Design the floor of an incubator's cabinet, which carries 60 kg of incubator and 31 kg of shelf load on four feet with M8 studs at x ±280, y -34 and 500 (mm from the cabinet's middle and back from its front frame). It joins side walls 628 mm apart, the front frame and door hinge standing on it at y 0, and a plinth with its inner face at y -66 and 11 mm inside corner radii; a rear panel closes the cabinet at y 560. On top come four chamber stands with screws at x ±210, y 35 and 455, a power board on posts at x 40 and 160, y 475 and 545, cable clips at (118, 70), (118, 215), (118, 360) and (240, -26), and two earth studs, with 12 mm deep ribs below at y 67 and 423; 2,000 are needed a year.

Evenly shared, each foot carries 91 x 9.81 / 4 = 223 N. The base runs 66 mm ahead of the frame, to meet the plinth and to hold the front feet 34 mm ahead, where they steady the cabinet when its door is open.

It is a shallow tray of 1.5 mm DC01, laser-cut, bent and powder-coated, 628 x 625 mm, with its edges turned down. The 14.5 mm flanges stiffen the edges and give upright faces to weld to the walls and plinth. They also reach just below the 12 mm ribs.

All four corners are notched by 12 mm. At the front a square corner would run into the plinth's curve, and the notches also keep the flanges from meeting in the bends.

The feet's studs pass 9 mm holes and the stands' screws 4.5 mm holes, so both have play. The clips' screws cut their own thread in 3.2 mm holes.

CAD program (CadQuery, mm):

```python
"""Base. Reaches forward under the plinth; z = 0 is its top."""

import cadquery as cq

WIDTH = 630
DEPTH = 560
SHEET = 1
THICK_SHEET = 1.5
SKIRT, DECK = 12, 26.5  # lower edge of the case, top of the base
FRONT = 67
PLINTH_R = 12
FEET = [(x, y) for x in (-280, 280) for y in (-34, 500)]
CLINCH_HOLE = {3: 4.2, 4: 5.4}
PILOT = {2.9: 2.3, 3.5: 2.7, 4.2: 3.2}
STAND_W = 394
STAND_Y = (35, 455)
STAND_SCREW = 13
STAND_SCREWS = [(s * (STAND_W / 2 + STAND_SCREW), y) for s in (-1, 1) for y in STAND_Y]
POWER_AT = (100, 510)
POWER_HOLES = [(x, y) for x in (-60, 60) for y in (-35, 35)]
GROMMET_AT, CLIP_Y, CLIP_REACH, DOOR_CLIP = (108, 45), (70, 215, 360), 10, (240, -16)  # the loom lies between the stands, and the door's lead passes behind the foot's stud


def channel(length, width, height, t):
    """Sheet with its two ends bent down; t inside the bends."""
    outer = (
        cq.Workplane("XY")
        .box(length, width, height, centered=(True, True, False))
        .edges("|Y and >Z")
        .fillet(2 * t)
    )
    inner = (
        cq.Workplane("XY")
        .box(length - 2 * t, width, height - t, centered=(True, True, False))
        .edges("|Y and >Z")
        .fillet(t)
    )
    return outer.cut(inner).translate((0, 0, -height))


def tray(length, width, height, t, notch):
    """A sheet with four flanges bent down, which end a notch short of the corners."""
    sides = channel(length, width - 2 * notch, height, t)
    ends = channel(width, length - 2 * notch, height, t).rotate((0, 0, 0), (0, 0, 1), 90)
    return sides.union(ends)


def holes(points, d):
    return cq.Workplane("XY").pushPoints(points).circle(d / 2).extrude(-THICK_SHEET)


CLIP_SCREWS = [*[(GROMMET_AT[0] + CLIP_REACH, y) for y in CLIP_Y], (DOOR_CLIP[0], DOOR_CLIP[1] - CLIP_REACH)]

base = (
    tray(WIDTH - 2 * SHEET, DEPTH + FRONT - 2 * SHEET, DECK - SKIRT, THICK_SHEET, PLINTH_R)
    .translate((0, (DEPTH - FRONT) / 2, 0))
    .cut(holes(FEET, 9))
    .cut(holes(STAND_SCREWS, 4.5))
    .cut(holes([(POWER_AT[0] + x, POWER_AT[1] + y) for x, y in POWER_HOLES], CLINCH_HOLE[3]))
    .cut(holes(CLIP_SCREWS, PILOT[4.2]))
)

result = base
```
